A hoist gearbox rides on its output shaft, and something must stop it turning with that shaft. This link ties the gearbox to the chassis wall below.

- Both have an M6 thread in an upright face. The two faces lie in one plane, and the threads are 67 mm apart, one above the other. The wall ends 20 mm above its thread, and the gearbox's face begins 10 mm below its own.
- With the brake holding fully, the gearbox pulls upward with 230 N.
- The shaft may wander 0.5 mm fore and aft, square to the faces. The link must follow with less than 50 N, or it loads the shaft's bearings.
- There are 10 mm of room behind the faces, heads of fixings included, and 30 mm of width.
- Dry store; 1,000 a year.

Stiff along its length and soft across it: that is a flat strip. I cut it by laser from 1 mm stainless 304, which needs no coating, as a plain oblong 20 wide with round ends and two 6.6 holes.

The pull is small for it. Beside a hole the section is (20 − 6.6) x 1 = 13 mm², so 230 N make 17 MPa.

The thickness is set by the bending. When the shaft wanders aft, out from the faces, about 52 mm are free between the lower screw head and the lower edge of the gearbox's face. The strip's stiffness there is at most 12 x 193,000 x 1.67 / 52³ = 28 N/mm, so half a millimetre costs 14 N of the 50 allowed. When the shaft wanders forward, the strip bears on the wall's top edge, and only 42 mm are free from there to the upper screw head. That makes up to 12 x 193,000 x 1.67 / 42³ = 52 N/mm, or 26 N. The full pull, which draws the strip straight, adds some 3 N either way.

A strip of 1.5 mm would be 3.4 times as stiff in bending. Aft it would just pass, with 46 N, but forward it would cost 88 N, and still 70 N if it lifted off the wall below the edge: 20 to 38 N too much. With 6 mm screw heads the whole stands 7 mm off the faces.

The model, in build123d:

```python
"""Torque strap. The load pulls it taut; across its thickness it gives, so that the gearbox follows its output shaft.

y points up, from an origin 385 mm below the lower hole; z = 0 is the side that lies on the faces.
"""

from build123d import *

CLEAR = {3: 3.4, 4: 4.5, 5: 5.5, 6: 6.6, 8: 9}  # ISO 273
TIE_Z = (385, 452)
TIE_W = 20
TIE_T = 1


def slots(centres, length, width, angle=0):
    with BuildSketch(mode=Mode.PRIVATE) as sketch, Locations(*centres):
        SlotCenterToCenter(length, width, rotation=angle)
    return sketch.sketch


def pad(sketch, start, end, plane=Plane.XY, mode=Mode.ADD):
    """Extrudes a sketch from start to end along the plane's normal."""
    extrude(plane.offset(start).location * sketch, amount=end - start, dir=plane.z_dir, mode=mode)


def boss(centres, d, start, end, plane=Plane.XY, mode=Mode.ADD):
    with Locations(*[plane.location * Pos(x, y, (start + end) / 2) for x, y in centres]):
        Cylinder(d / 2, abs(end - start), mode=mode)


def holes(centres, d, start, end, plane=Plane.XY):
    boss(centres, d, start, end, plane, Mode.SUBTRACT)


with BuildPart() as strap:
    pad(slots([(0, sum(TIE_Z) / 2)], TIE_Z[1] - TIE_Z[0], TIE_W, 90), 0, TIE_T)
    holes([(0, z) for z in TIE_Z], CLEAR[6], 0, TIE_T)

result = strap.part
```
